Past each end of a machine's cross beam, two short bars hold the end of a cover, with up to 300 N on each. A bar is welded between an upright foot plate on the beam and a tip plate 360 mm further out. From the bar's middle, the foot plate reaches 35 mm up and down and 45 mm to one side; on the other side the nearest screw head begins at 56 mm. Room for a fillet weld is needed all round. The tip plate is 90 mm wide and 80 mm high. Coolant and chips fall from above and mustn't collect. With four to a machine, 120 bars are made a year.

This is a plain cantilever, so I look for a stock section that fits the foot plate. A channel 80 mm wide and 60 mm high with 5 mm walls leaves 5 mm for the weld above, below and at the near side, and 16 mm to the screw head.

A closed tube would be stiffer in twist, but it can't be painted inside. The channel is welded with its back up and its open side down, so coolant runs off and there is no trough for chips to fill. The back is level, though, so some chips can lie on it and have to be brushed off: as drawn, the bar misses the need that they mustn't collect. It must become a 50 × 50 × 5 mm angle, welded on with its ridge up, so that both sides slope at 45° and chips slide off. That is 71 mm wide and 39 mm high, so it leaves more room for the weld than the channel. Bending at its foot is 300 × 360 / 2,260 = 48 MPa and its tip sinks by 0.5 mm, which S235 and a cover easily bear.

Bending at the foot is 300 × 360 / 8,670 = 12 MPa, and the tip sinks by less than 0.1 mm. S235 is plenty and welds easily. The bar needs only two square saw cuts, 360 mm apart, and no holes, because the plates carry the screws. It is painted after welding.

The model, in CadQuery:

```python
"""Bracket bar. A channel that carries the beam's bellows past its end; its back lies at y = 0, and y points down once it is welded on, with the bar's middle at y = 30."""

import cadquery as cq

BRACKET_LENGTH = 360
BRACKET_SECTION = (80, 60, 5)

wide, high, wall = BRACKET_SECTION
bar = (
    cq.Workplane("XY")
    .box(wide, high, BRACKET_LENGTH, centered=(True, False, False))
    .cut(
        cq.Workplane("XY", origin=(0, wall, 0))
        .box(wide - 2 * wall, high - wall, BRACKET_LENGTH, centered=(True, False, False))
    )
)

result = bar
```
